Please design the button that changes the robot's mode. It sits on a tactile switch and comes out through the chest wall.

Heights are from the board's front face. The switch body is 6 mm square and 3.5 high. Its round plunger is 3.5 mm across, ends at 9.5, and travels 0.25 mm at 1.6 N. The chest wall lies between 11.0 and 12.5 on the plunger's axis, and leans 2.6° toward the board on its way up to the head. It has a square opening of about 6.4 mm centred on the plunger.

A child must feel the button and be able to press it fully. It must not come out through the opening, whatever a child does, since a loose button is a small part. It should stay on the switch while the chest is off. 60,000 a year, one per robot.

The button has to be held twice: by the switch while the chest is off, and by the wall once it is on.

A blind hole 3.5 mm deep does the first. It is 3.47 mm across and so grips the 3.5 mm plunger. A flange 8 mm square does the second, since it can't pass a 6.4 mm opening. Its top is at 10.4, which leaves 0.6 mm to the wall on the axis and 0.4 mm at the flange's upper edge, where the wall leans in, so the chest never presses the switch.

The cap is 6 mm square at its root, with rounded corners and about a quarter of a millimetre of play each side. It ends at 13.4, so at its middle it stands 0.9 mm proud and still 0.65 mm when pressed; its lower edge stands about 0.15 mm less. Its lower end is 2.5 mm above the switch body, ten times the travel.

It is injection moulded in ABS, with 1° of draft on its outside and no undercut.

CAD program (build123d, mm):

```python
"""Mode button, drawn about the plunger's axis: z runs outward, and the board's front face is at z = 11.2."""

import math
from build123d import *

DRAFT = 1.0
GRIP = 0.03  # interference of the hole on the switch's plunger


def both_sides(rows):
    """An outline that is symmetric about u = 0, from its rows or corners on the right."""
    return rows + [tuple(-x if k in (0, 2) else x for k, x in enumerate(r)) for r in reversed(rows) if r[0]]


BUTTON_OUTLINE = {"mode": both_sides([(3, -3), (3, 3)]), "power": both_sides([(2, -3.4), (3.9, 0), (2, 3.4)])}
BUTTON_TOP = {"mode": 24.6, "power": 22.6}
BUTTON_FLANGE = {"mode": 21.6, "power": 19.3}
BOARD_H, BOARD_THICK = 10, 1.2
SWITCH_HEIGHT = 9.5
PLUNGER = 3.5


def inward(points):
    """At each corner of an outline, the move that takes both of its edges inward by 1."""
    way = math.copysign(1, sum(a[0] * b[1] - a[1] * b[0] for a, b in zip(points, points[1:] + points[:1])))
    normals = [Vector(a[1] - b[1], b[0] - a[0]).normalized() * way for a, b in zip(points, points[1:] + points[:1])]
    return [(m + n) / (1 + m.dot(n)) for m, n in zip(normals[-1:] + normals, normals)]


def peg(at, d, h0, h1, draft=DRAFT):
    """A round form, d across at h0, that narrows toward h1 by its draft (or widens, if that is negative)."""
    plane, length = Plane((*at, h0), x_dir=(0.6, 0.8, 0), z_dir=(0, 0, math.copysign(1, h1 - h0))), abs(h1 - h0)
    return Solid.make_cone(d / 2, d / 2 - length * math.tan(math.radians(draft)), length, plane) if draft else Solid.make_cylinder(d / 2, length, plane)


def inset(points, by):
    return [(p[0] + m.X * by, p[1] + m.Y * by) for p, m in zip(points, inward(points))]


def prism(points, h0, h1, draft=DRAFT, radius=0.0):
    """An outline at h0 with rounded corners, drawn to h1 with its draft."""
    wires = []
    for h, by in ((h0, 0), (h1, abs(h1 - h0) * math.tan(math.radians(draft)))):
        wire = Wire.make_polygon([(*p, h) for p in inset(points, by)])
        wires.append(wire.fillet_2d(radius - by, wire.vertices()) if radius else wire)
    return Solid.make_loft(wires, ruled=True)


BOARD_FACE = BOARD_H + BOARD_THICK
name = "mode"

seat, top, outline = BOARD_FACE + SWITCH_HEIGHT, BUTTON_TOP[name], BUTTON_OUTLINE[name]
with BuildPart() as cap:
    add(prism(outline, seat - 3, top, DRAFT, 0.7))
    chamfer(cap.faces().sort_by(Axis.Z)[-1].edges(), 0.3)
    add(prism(inset(outline, -1), seat - 3.5, BUTTON_FLANGE[name], DRAFT, 1))
    add(peg((0, 0), PLUNGER - GRIP, seat - 4, seat, 0), mode=Mode.SUBTRACT)

result = cap.part
```
